- A finger's push on this part starts each fill or dispense of a hand-held pipette. The switch lies flat on a board.
- Datum: the pivot axis, across the handle; a runs toward the switch, h away from the board.
- Pivot: two half-round saddles of 2.1 mm bore, 1.3 mm wide, 5 mm apart, open toward the board's face at h −1.7.
- Push: near a −0.8, h 9.8, toward the switch and 24° down, through a window 4.4 mm wide and 5.4 high, centred at a 2.0, h 8.4.
- The window wall's inner face passes a 0.9, h 4.3 and a 2.3, h 6.5.
- Switch: stem top at a 10.4, h 0.8; 2.4 N, 0.7 mm travel with overtravel; body 4.7 mm long. Beyond it the board is bare.
- Above h 1.4 the room is 4.4 mm wide. Its roof falls from h 9.8 at a 5.4 to h 5.5 at a 15.2.
- Hard presses must not crush the switch.
- 5,000 a year, wiped with ethanol.

The finger pushes mostly along the handle, but the switch wants a push square to the board. A bell crank turns the one into the other. The finger's line passes 8.6 mm from the pivot and the switch lies 10.4 mm from it, so the click takes 2.4 x 10.4 / 8.6 = 2.9 N.

The nub rests 0.05 mm above the stem. A toe reaches past the switch and stands 1.1 mm above the board, 15.2 mm from the pivot. It lands just as the nub has gone 0.75 mm, so a harder press goes into the board. At rest the heel lies on the window's wall.

The saddles are open below. A 3.2 mm hub between them therefore ends 0.1 mm above the board, which keeps the 2 mm trunnions in place.

Acetal runs in the saddles without grease. Web and trunnions are plain shapes along the pivot axis, so a mould that opens that way needs no slide.

The part in CadQuery (millimetres):

```python
"""Start button. Its heel rests against the window's wall, and its toe stops on the board as the switch reaches full travel.

The wedge is the hump of the handle over this part; the window is in its end wall.
The origin is the pipette's, not the pivot: a = 168.4 - x, h = z - 9.5, and the part's middle lies at y 2.4."""

from math import cos, radians, sin
import cadquery as cq

FACE_Z = 12.5
WEDGE_TOP = (164.3, 2.4, 21)
WEDGE_FOOT = 170
WEDGE_SLOPE = 24
START_DROP = 3.55
WEDGE = cq.Plane(origin=WEDGE_TOP, xDir=(0, 1, 0), normal=(cos(radians(WEDGE_SLOPE)), 0, sin(radians(WEDGE_SLOPE))))
START_PIVOT, TRUNNION_D, START_X, TOE_X = (168.4, 9.5), 2, 158, 153.2  # the start button is a bell crank over its switch
START_H, START_GAP, START_TRAVEL = 2.5, 0.05, 0.7
START_SWING = (START_GAP + START_TRAVEL) / (START_PIVOT[0] - START_X)
BOARD_Z = 7.8


def wedge_end(z, inset=0):
    """A point of the wedge's leaning end face, outside or inside."""
    return WEDGE_FOOT - 1.6 * inset + (WEDGE_TOP[0] - WEDGE_FOOT) * (z - FACE_Z) / (WEDGE_TOP[2] - FACE_Z), z


def trunnion(d, half):
    return cq.Workplane("XZ", origin=(START_PIVOT[0], WEDGE_TOP[1], START_PIVOT[1])).circle(d / 2).extrude(half, both=True)


(x, z), nub = START_PIVOT, BOARD_Z + START_H + START_GAP
toe, arch = BOARD_Z + (x - TOE_X) * START_SWING, nub + 0.4

button = (
    cq.Workplane(WEDGE)
    .workplane(offset=-3)
    .center(0, -START_DROP)
    .rect(4, 4.1)
    .extrude(6.8)
    .edges(cq.selectors.ParallelDirSelector(WEDGE.zDir))
    .fillet(0.8)
    .faces(cq.selectors.DirectionMinMaxSelector(WEDGE.zDir))
    .edges()
    .fillet(0.6)
)

web = [(x, z - 1), (x, z + 1.4), wedge_end(13.8, 1), wedge_end(16, 1), (163, 16), (TOE_X, arch + 2), (TOE_X, toe), (TOE_X + 1.2, toe),
       (TOE_X + 1.6, arch), (START_X - 0.8, arch), (START_X, nub), (START_X + 0.4, nub), (START_X + 1, arch), (START_X + 4, arch)]
crank = cq.Workplane("XZ", origin=(0, WEDGE_TOP[1], 0)).polyline(web).close().extrude(1.1, both=True)

result = (
    button
    .union(crank)
    .union(trunnion(2 * (z - BOARD_Z - 0.1), 2.15))
    .union(trunnion(TRUNNION_D, 3.7))
)
```
